At the driven end of a ball screw, one 8 x 22 x 7 mm angular contact bearing takes all the thrust: up to 1,170 N toward the motor when it stalls. This part holds that bearing and passes the force into an aluminium base; we build 1,200 a year.

Heights are from the floor of the base's rail seat, 12.3 mm wide and 1 mm deep, in a channel 28.5 mm wide. The seat's datum flank is 6 mm from the centre line. The screw's axis is 32 mm up, over the centre line, and the channel's walls end 11 mm up. Lengths run toward the motor from the front face, beyond which only the bearing may stand, by 0.5 mm. The channel's floor has a 4 mm dowel hole at 5 mm, 9 mm off centre on the datum side. M3 threads wait under the seat at 15.5 and 25.5 mm. A 20 mm coupling turns on the axis from 14 mm onward.

Thrust well above the base wants to tip this part toward the motor, so it is an L whose foot runs 30.5 mm that way, under the coupling. The two screws then pull 15 and 5 mm from the toe.

It is milled from 6061-T6. The upright is 10 mm thick. Where it narrows to the 27 mm foot, a stall gives 1,170 N x 21.5 mm / 450 mm³ = 56 MPa, which the alloy bears easily.

Only a tongue rests on the base. It is 12.26 mm wide, with 0.04 mm of play in the rail seat, and everything else stands at least 0.4 mm clear. So height and line come from the same faces as the rail's. A 4 mm dowel pressed into the foot takes the thrust in shear.

The bearing's seat is 22.02 mm wide and 6.5 mm deep. An 18.5 mm relief behind it keeps the floor off the turning inner ring, and a 9 mm hole clears the shaft.

The model, in CadQuery:

```python
"""Bearing block. The origin is on the screw's axis, in the front face; x runs across, y up and z toward the motor.
The heights named below are from the base's underside, 14 under the floor of the rail seat."""

from math import radians, tan
import cadquery as cq

AXIS = 46  # height of the screw
LEAD_IN = 0.3
CLEARANCE = {2.5: 2.9, 3: 3.4, 4: 4.5}
DRILL_ANGLE = 140
REAM_STOCK, REAM_RUNOUT = 0.2, 0.8
TIGHT, EASY = -0.025, 0.02  # on the diameter of a reamed or bored hole
SIDE_ROOM = 0.3  # the rail bears on its seat's datum flank, at -x, and stands this clear of the other flank
BASE_H = 25
FLOOR = 15
SEAT = 14  # milled seat for the rail; its flank at -x is the datum for rail, bearing block and dowels
DOWEL_D = 4
RAIL_W = 12
RAIL_GRIP = 3.5
SCREW_BEARING = (8, 22, 7)  # 708A, good for 1450 N along its axis
SHAFT_HOLE = 9
PLATE_T = 10
BLOCK_W = 42
BLOCK_H = 61
BLOCK_R = 5
FOOT_L, FOOT_W, FOOT_TOP, FOOT_HOLES, M3_BORE_D = 30.5, 27, 24.5, (15.5, 25.5), 6
BLOCK_GAP = 0.4  # only the tongue bears on the base
TONGUE_PLAY = 0.04  # in the rail seat
FOOT_DOWEL_IN = 4.6
FOOT_DOWEL_V = -9
BLOCK_SEAT, RELIEF_D, RELIEF_DEPTH = 6.5, 18.5, 0.5  # the seat's floor touches the outer ring only
SEAT_W = RAIL_W + SIDE_ROOM
SEAT_V = SIDE_ROOM / 2
TONGUE_W = SEAT_W - TONGUE_PLAY
SEAT_D = SCREW_BEARING[1] + EASY
UPRIGHT = (True, False, False)


def turned(points):
    """A solid of revolution about z from (radius, z) corners."""
    return cq.Workplane("XZ").polyline(points).close().revolve(360, (0, 0, 0), (0, 1, 0))


def stepped_hole(*steps, lead=LEAD_IN, point=False):
    """The room of a hole down from z = 0: a lead-in, (diameter, depth) steps, and a drill's point."""
    mouth = steps[0][0] / 2
    outline, depth = [(0, 0), (mouth + lead, 0)] if lead else [(0, 0)], lead
    for d, bottom in steps:
        outline += [(d / 2, -depth), (d / 2, -bottom)]
        depth = bottom
    tip = steps[-1][0] / 2 / tan(radians(DRILL_ANGLE / 2)) if point else 0
    return turned([*outline, (0, -depth - tip)])


def dowel_hole(d, fit, depth):
    return stepped_hole((d + fit, depth), (d - REAM_STOCK, depth + REAM_RUNOUT), point=True)


def plate_outline(width, bottom, top, radius):
    """An upright plate about the screw's axis, with round top corners."""
    return (
        cq.Sketch()
        .push([(0, (bottom + top) / 2 - AXIS)])
        .rect(width, top - bottom)
        .reset()
        .vertices(">Y")
        .fillet(radius)
    )


plate = cq.Workplane("XY").placeSketch(plate_outline(BLOCK_W, BASE_H + BLOCK_GAP, BLOCK_H, BLOCK_R)).extrude(PLATE_T)
foot = cq.Workplane("XY", origin=(0, FLOOR + BLOCK_GAP - AXIS, 0)).box(
    FOOT_W, FOOT_TOP - FLOOR - BLOCK_GAP, FOOT_L, centered=UPRIGHT
)
# tongue for the rail seat
tongue = (
    cq.Workplane("XY", origin=(SEAT_V, SEAT - AXIS, 0))
    .box(TONGUE_W, FOOT_TOP - SEAT, FOOT_L, centered=UPRIGHT)
    .edges("|Z and <Y")
    .chamfer(LEAD_IN)
)
neck = cq.Workplane("XY", origin=(0, FOOT_TOP - AXIS, 0)).box(FOOT_W, BLOCK_R, PLATE_T, centered=UPRIGHT)
block = foot.union(tongue).union(neck).union(plate)

bearing_seat = stepped_hole(
    (SEAT_D, BLOCK_SEAT), (RELIEF_D, BLOCK_SEAT + RELIEF_DEPTH), (SHAFT_HOLE, PLATE_T)
).rotate((0, 0, 0), (1, 0, 0), 180)
block = block.cut(bearing_seat)

foot_dowel = (
    dowel_hole(DOWEL_D, TIGHT, FOOT_DOWEL_IN)
    .rotate((0, 0, 0), (1, 0, 0), 90)
    .translate((FOOT_DOWEL_V, FLOOR + BLOCK_GAP - AXIS, PLATE_T / 2))
)
block = block.cut(foot_dowel)

foot_screw = stepped_hole(
    (M3_BORE_D, FOOT_TOP - SEAT - RAIL_GRIP), (CLEARANCE[3], FOOT_TOP - SEAT), lead=0.2
).rotate((0, 0, 0), (1, 0, 0), -90)
for z in FOOT_HOLES:
    block = block.cut(foot_screw.translate((0, FOOT_TOP - AXIS, z)))

result = block
```
